- Hinge pin for a panel that moves a dinosaur figure's flank in and out as it breathes.
- It passes through a fixed lug with a 10 mm hole and the panel's ear with a 10.2 mm hole. Each is 6 mm thick, with 0.5 mm between them.
- Load across the pin: up to 400 N. The panel swings by 8°, 12 times a minute.
- A fitter takes the pin out from inside the trunk, by feel and with the hide in place. He has 30 mm of free length beside the hinge.
- Damp air, no regular greasing.
- 48 a year.

400 N on a 10 mm pin is only 5 MPa of shear, so the holes set the diameter and wear sets the material. I use C45 bright bar, ground to 9.96 mm and zinc-plated. It slides into the lug by hand, and the ear turns on it with a little more play.

A bolt and nut would need a tool on both sides, and a pin with a head would have to be turned from thicker bar. Two E-clips need only one hand at a time, so the pin has a groove near each end, 8 mm across and 1.1 mm wide. The grooves stand 13.5 mm apart: 12.5 mm of lug, gap and ear, and 1 mm of play. Outside each groove 3 mm remain to back the clip, 2.2 mm of them at full diameter before the chamfer.

That makes 21.7 mm in all, short enough to draw out within the 30 mm. Both ends have a 0.8 mm chamfer to find the holes by feel.

The part in CadQuery (millimetres):

```python
"""Flank pin."""

import cadquery as cq

SHAFT_PLAY, LEAD_IN = 0.02, 0.8
E_CLIP_GROOVE, E_CLIP_THICK = 8, 1
CLIP_GROOVE = 0.1  # wider than the clip
BUSH_BORE = 10
END_PLAY = 1  # of the pin between its clips


def hinge_pin_steps(between):
    """A plain pin with an E-clip outside each of the plates that it runs through."""
    end = [(BUSH_BORE - 2 * SHAFT_PLAY, 3), (E_CLIP_GROOVE, E_CLIP_THICK + CLIP_GROOVE)]
    return [*end, (BUSH_BORE - 2 * SHAFT_PLAY, between + END_PLAY), *end[::-1]]


EAR_THICK = 6
EAR_PLAY = END_PLAY / 2
FLANK_PIN_STEPS = hinge_pin_steps(2 * EAR_THICK + EAR_PLAY)  # one for each ear, so that they draw out under the hide

piece = cq.Workplane("XY")
start = 0
for d, length in FLANK_PIN_STEPS:
    piece = piece.union(cq.Workplane("XY", origin=(0, 0, start)).circle(d / 2).extrude(length))
    start += length

result = piece.faces("<Z or >Z").edges().chamfer(LEAD_IN)
```
